On the arm of a gym press, weight plates slide onto a removable 48.3 mm pipe. This piece holds the pipe's root and is welded into the arm, through two discs whose outer faces are 150 mm apart and whose holes are 70.7 mm. Its axis tilts 4° to theirs. The plates weigh 981 N, centred 113 mm beyond the socket's mouth. An M16 screw from the back pulls the pipe in by its threaded root; the screw has a 24 mm head 16 mm high, on a 30 x 3 mm washer. A stock plug for 70 mm tube with a 2 to 4 mm wall, 17 mm deep, closes the back. We make 600 a year.

The discs ask for a 70 mm outside, and the piece needs different bores from each end, so it is turned and bored from S235 bar, which also welds well.

From the front, a 49 mm bore 90 mm deep takes the pipe with 0.7 mm of play. The plates lever the pipe on the mouth with 981 x (113 + 90)/90 = 2.2 kN, and the wall there is 10.5 mm thick. A 15 mm floor with a 17.5 mm hole takes the M16 screw's pull.

From the back, a 40 mm bore gives the washer and key room. Its last 20 mm opens to 64 mm, which leaves a 3 mm wall, as the stock plug expects. The screw's head ends 33 mm from the back, well clear of the plug.

At 157 mm long, the socket stands at least 0.8 mm proud of both discs all round, in spite of the tilt, so there is an edge to weld to.

The part in OpenSCAD (millimetres):

```openscad
// Horn socket.

$fn = 96;

socket_d = 70;
socket_length = 157;
socket_bore = 49;
socket_depth = 90;
socket_floor = 15;
socket_back = 40;
socket_hole = 17.5;
cap_seat = 64;  // takes a ribbed plug for 70 x 3 tube
cap_seat_depth = 20;

eps = 0.01;

difference() {
    cylinder(d = socket_d, h = socket_length);

    translate([0, 0, socket_length - socket_depth])
        cylinder(d = socket_bore, h = socket_depth + eps);

    translate([0, 0, -eps]) {
        cylinder(d = socket_back, h = socket_length - socket_depth - socket_floor + eps);
        cylinder(d = cap_seat, h = cap_seat_depth + eps);
        cylinder(d = socket_hole, h = socket_length + 2 * eps);
    }
}
```
